- Grip pad glued under the rear half of an exoskeleton's sole.
- Datum: the foot's centre line and the ankle axis. The sole's underside is 2 mm above the floor.
- The sole is 88 mm wide at the heel and ends 82 mm behind the ankle.
- On the outer side the sole has a tab, from 30 mm ahead to 39 mm behind the ankle, out to 90 mm from the centre line. The leg's frame stands on this tab, with its middle about 75 mm out.
- A metal skirt along the tab's outer edge ends 2 mm above the floor and must not touch it.
- Load: up to 1,000 N, on smooth clinic floors that are wiped daily.
- One shape has to fit left and right feet. 160 are needed a year.

Grip and a 2 mm gap are all that is asked, so the pad is die cut from 2 mm natural rubber sheet. A flat cut part can be turned over, so one shape fits both feet.

The main patch is 80 mm wide and runs from 30 mm ahead of the ankle to 62 mm behind it. It stays 4 mm inside the sole's long edges.

A 69 mm long arm of the pad continues under the tab to its outer edge. Without it the tab would overhang the pad by 50 mm, and the leg's frame would press down on the unsupported part. The 2 mm thickness also keeps the metal skirt off the floor.

With about 9,000 mm² in contact, 1,000 N gives only 0.11 MPa, so the rubber hardly squashes. The main patch's three free corners have 12 mm radii; the inside corner behind the tab has 4 mm.

A plain face doesn't grip safely on a floor that is still wet from wiping. Water under its middle has some 40 mm to go to an edge, so the foot can ride on the film and slip. The die therefore also cuts five slots 3 mm wide right through the pad, across the foot and 15 mm apart from middle to middle, which leave the water about 7 mm to go at most. Each is open at the inner edge and ends 8 mm short of the outer one, so the pad stays in one piece. Cut through, they drain whichever way up the pad is glued. They take 16% of the contact, which raises the pressure from 0.09 to 0.11 MPa, still low.

CAD program (CadQuery, mm):

```python
"""Heel tread, as it lies under the left foot.

x runs to the rear from the ankle axis, y up from the middle of the pad's thickness, z outward. The foot's centre line is at z = -61.
"""

import cadquery as cq

ANKLE_X = (-30, 39)
SKIRT_Z = 29
FOOT_Z = -61
TREAD_T = 2
HEEL_TREAD_X = 62
TREAD_W = 80
SLOT_X, SLOT_W, SLOT_END = (-14, 1, 16, 31, 46), 3, 8  # drainage slots, which end short of the outer edge


def slot(x, start, end):
    """A slot across the foot, rounded at its closed end."""
    return (
        cq.Workplane("XZ")
        .center(x, start)
        .rect(SLOT_W, end - start, centered=(True, False))
        .extrude(TREAD_T, both=True)
        .edges("|Y and >Z")
        .fillet(1)
    )


inner, outer = FOOT_Z - TREAD_W / 2, FOOT_Z + TREAD_W / 2

result = (
    cq.Workplane("XZ")
    .polyline([(ANKLE_X[0], inner), (HEEL_TREAD_X, inner), (HEEL_TREAD_X, outer), (ANKLE_X[1], outer),
               (ANKLE_X[1], SKIRT_Z), (ANKLE_X[0], SKIRT_Z)])
    .close()
    .extrude(TREAD_T / 2, both=True)
    .edges(cq.selectors.NearestToPointSelector((ANKLE_X[1], 0, outer)))
    .fillet(4)
    .edges("|Y and >Z")
    .fillet(1)
    .edges("|Y and (<Z or >X)")
    .fillet(12)
)

for x in SLOT_X:
    result = result.cut(slot(x, inner - 1, (SKIRT_Z if x < ANKLE_X[1] else outer) - SLOT_END))  # open at the inner edge
```
